We need a removable support for the battery under a robot car's floor. Take the datum on the ground below the middle of the battery opening, x forward, y left, mm.

The floor's underside is at z 26, with M3 nuts at x ±37, y ±30. The opening is 60 long and 72 wide, with a bay at its left that reaches y 52.5. Rubber edging round them hangs 1 below the floor and reaches 1 past their edge. From x -43 rearward, a second plate 1.9 thick lies under the floor. The pack is 55 × 68 × 37 and weighs 300 g; foam strips 3 thick go round its foot. A plug pair, 13 high and 8 wide, lies in the bay at y 44. The deck above is at z 67, and a foam pad fills the space left over the pack; it needs at least 8.

A hard landing loads the support with 15 N plus the foam's push. The car straddles 15 mm obstacles. A teacher takes the part off with one screwdriver. Yearly need: 2,000.

The part has to carry little but sit low and come off easily, so it is a shallow pan of 0.91 mm 5052, cut and folded. Its floor lies at z 18.6, which leaves 3.6 mm over a 15 mm obstacle. The pack's foot sinks 6.5 mm below the car's floor. That keeps the weight down and leaves about 10.5 mm for the pad above.

Front and rear walls turn out into lips under the car's floor, each with two 3.4 mm holes, so four screws from below free it. The pan is 64 mm long, enough for the pack and a foam strip at each side, and 110 mm wide, so the same floor also carries the plug pair and closes the bay.

Low flaps close the two ends. They stop 0.5 mm short of the car's floor, so that only the lips bear. The walls end 2.8 mm short of the corners, which keeps the bends from running into each other.

The model, in CadQuery:

```python
"""Battery tray."""

import cadquery as cq

STRIP = 0.91
CLEAR = {2: 2.2, 2.5: 2.8, 3: 3.4, 4: 4.3}  # clearance holes
FLOOR_Z = 26
TRAY_L, TRAY_HALF, TRAY_Z, TRAY_SCREW = 64, 55, 18.6, (37, 30)  # the tray's width and screws

t, half = STRIP, TRAY_L / 2
wall_end = TRAY_HALF - 2 * t - 1
flap_end = half - 2 * t - 1

# floor, wall and flange
sides = (
    cq.Workplane("XZ")
    .moveTo(0, TRAY_Z)
    .lineTo(half - 2 * t, TRAY_Z)
    .tangentArcPoint((half, TRAY_Z + 2 * t), relative=False)
    .lineTo(half, FLOOR_Z - 2 * t)
    .tangentArcPoint((half + t, FLOOR_Z - t), relative=False)
    .lineTo(TRAY_SCREW[0] + 5, FLOOR_Z - t)
    .lineTo(TRAY_SCREW[0] + 5, FLOOR_Z)
    .lineTo(half + t, FLOOR_Z)
    .tangentArcPoint((half - t, FLOOR_Z - 2 * t), relative=False)
    .lineTo(half - t, TRAY_Z + 2 * t)
    .tangentArcPoint((half - 2 * t, TRAY_Z + t), relative=False)
    .lineTo(0, TRAY_Z + t)
    .close()
    .extrude(wall_end, both=True)
    .edges("|Z and >X")
    .fillet(3)
    .mirror("YZ", union=True)
)

# floor and flap
flaps = (
    cq.Workplane("YZ")
    .moveTo(0, TRAY_Z)
    .lineTo(2 * t - TRAY_HALF, TRAY_Z)
    .tangentArcPoint((-TRAY_HALF, TRAY_Z + 2 * t), relative=False)
    .lineTo(-TRAY_HALF, FLOOR_Z - 0.5)
    .lineTo(t - TRAY_HALF, FLOOR_Z - 0.5)
    .lineTo(t - TRAY_HALF, TRAY_Z + 2 * t)
    .tangentArcPoint((2 * t - TRAY_HALF, TRAY_Z + t), relative=False)
    .lineTo(0, TRAY_Z + t)
    .close()
    .extrude(flap_end, both=True)
    .edges("|Y and >Z")
    .fillet(1)
    .mirror("XZ", union=True)
)

# the floor's inner corners, between wall and flap
tray = (
    sides.union(flaps)
    .edges("|Z")
    .filter(lambda e: abs(e.Center().x) < flap_end + 0.5 and abs(e.Center().y) < wall_end + 0.5)
    .fillet(0.6)
)

result = (
    tray.copyWorkplane(cq.Workplane("XY", origin=(0, 0, FLOOR_Z)))
    .rarray(2 * TRAY_SCREW[0], 2 * TRAY_SCREW[1], 2, 2)
    .hole(CLEAR[3], 2)
)
```
